The last gear of a toy car's stunt drive turns the front wheel beam through a steel shaft. It also keeps the beam in the car: a child's 90 N pull forward reaches it through the shaft's 6 mm collar and must pass into the gearbox's front wall. From the collar's front face forward, the shaft is a hexagon 4.6 mm across flats for 5.45 mm. The wall stands at 5.7 mm, leans in slightly with height, and has a 4.65 mm bore.

A nylon pinion of 10 teeth, module 0.8, 20 degrees and shift +0.3 runs 14 mm away, from -1.15 to 5.35 mm; the ratio is 2.5. The housing leaves a radius of 11 mm, and the gear is lowered sideways into it. Torque peaks at 0.3 N m. Greased; one per car, 100,000 a year.

At 10 mm pitch radius, 0.3 N m puts 30 N on the teeth. They are 5 mm wide, all within the pinion's length. Acetal runs well on the nylon pinion and slides well on the wall. With 25 teeth and a -0.3 shift the gear is 21.1 mm across, inside the 11 mm radius.

- **Thrust:** a raised collar at the front, about 8.2 mm across its face, meets the wall. Round the bore some 35 mm² face it, so 90 N gives 2.6 MPa on average, and more where the leaning wall touches first. The teeth stand back by 0.3 mm, clear of the leaning wall. The collar's edge is a cone, which leads the gear in behind the wall as it is lowered.
- **Bore:** a hexagon of 4.56 mm, pressed on up to the shaft's collar.
- **Web:** cored from behind to 2 mm, with a 1.4 mm rim under the teeth, so thick sections don't sink.

The gate sits on the hub's rear end, outside the shaft's collar.

CAD program (build123d, mm):

```python
"""Spin output gear; z = 0 is the front face of its thrust collar, and z points back, to the shaft's collar at 5.45."""

from math import acos, cos, pi, radians, sin, tan
from build123d import *

DRAFT = 1
LEAD, HEX_GRIP = 0.3, 0.04  # lead-in of a bore, and press fit across the flats of a hexagon
MODULE, COARSE, PRESSURE, BACKLASH, SHIFT = 0.5, 0.8, 20, 0.05, 0.3
HUB_WALL = 1.8
GEAR_RIM = 1.4
SPIN_BIG_T = 25
OUTPUT_STEPS = (0.3, 5.3, 5.45)
OUTPUT_SEAT = (4.6, 6, 0.8)
SIDES = (-1, 1)
CUT = Mode.SUBTRACT


def pin(d, z0, z1, at=(0, 0), draft=DRAFT):
    """A round boss or core pin, d across at z0, that narrows toward z1; a negative draft widens it."""
    plane, length = Plane((*at, z0), (1, 0, 0), (0, 0, z1 - z0)), abs(z1 - z0)
    return Solid.make_cone(d / 2, d / 2 - length * tan(radians(draft)), length, plane) if draft else Solid.make_cylinder(d / 2, length, plane)


def drafted(outline, z0, z1, inset=0.0, draft=DRAFT):
    """A flat outline, drawn in by inset, as a solid from z0 that narrows toward z1; a negative draft widens it."""
    wire = outline.faces()[0].outer_wire()
    ends = [(wire.offset_2d(-k, Kind.INTERSECTION) if k else wire).moved(Pos(0, 0, z)) for z, k in ((z0, inset), (z1, inset + abs(z1 - z0) * tan(radians(draft))))]
    return Solid.make_loft(ends, ruled=True) if draft else Solid.extrude(Face(ends[0]), (0, 0, z1 - z0))


def hexagon(across_flats):
    with BuildSketch() as sketch:
        RegularPolygon(across_flats / 2, 6, major_radius=False)
    return sketch.sketch


def teeth(count, shift, module):
    """Involute teeth, the first one along x; a pinion's tips are shortened, to keep a land."""
    pitch, angle = module * count / 2, radians(PRESSURE)
    base, root = pitch * cos(angle), pitch - module * (1.25 - shift)
    tip = pitch + module * (shift + (0.9 if shift > 0 else 1))
    start = max(base, root)

    def flank(k, side, r):
        roll = acos(min(base / r, 1))
        half = (pi / 2 + 2 * shift * tan(angle)) / count - BACKLASH / (2 * pitch) + tan(angle) - angle - tan(roll) + roll
        return Vector(r * cos(2 * pi * k / count + side * half), r * sin(2 * pi * k / count + side * half))

    edges = []
    for k in range(count):
        for side in SIDES:
            edges.append(Edge.make_three_point_arc(*(flank(k, side, r) for r in (start, (start + tip) / 2, tip))))
            if start > root:
                edges.append(Edge.make_line(flank(k, side, root), flank(k, side, start)))
        edges += [Edge.make_line(flank(k, -1, tip), flank(k, 1, tip)), Edge.make_line(flank(k, 1, root), flank(k + 1, -1, root))]
    return Face(Wire(edges))


def spur(count, shift, z0, z1, module=MODULE):
    return Solid.extrude(teeth(count, shift, module).moved(Pos(0, 0, z0)), (0, 0, z1 - z0))


def web_recess(count, hub_d, z0, z1, module=MODULE):
    """The ring that is cored out between a wheel's hub and its rim."""
    return pin(module * (count - 2.5 - 2 * SHIFT) - 2 * GEAR_RIM, z0, z1, draft=5) - pin(hub_d, z0, z1, draft=-5)


def hexagon_bore(seat, end):
    """The bore of an output gear, which goes on its shaft with the end z = end first."""
    flats = seat[0] - HEX_GRIP
    return [drafted(hexagon(flats), 0, end, draft=0), drafted(hexagon(flats + 2 * LEAD), end, end - LEAD - 0.1, draft=45)]


(collar, face, end), hub_d = OUTPUT_STEPS, OUTPUT_SEAT[0] + 2 * HUB_WALL
with BuildPart() as gear:
    add(spur(SPIN_BIG_T, -SHIFT, collar, face, COARSE))
    add(web_recess(SPIN_BIG_T, hub_d, face, collar + 2, COARSE), mode=CUT)
    add([pin(hub_d, face, end), pin(hub_d + 1, collar, 0, draft=60)])  # the thrust collar's cone leads it in behind the wall
    add(hexagon_bore(OUTPUT_SEAT, end), mode=CUT)

result = gear.part
```
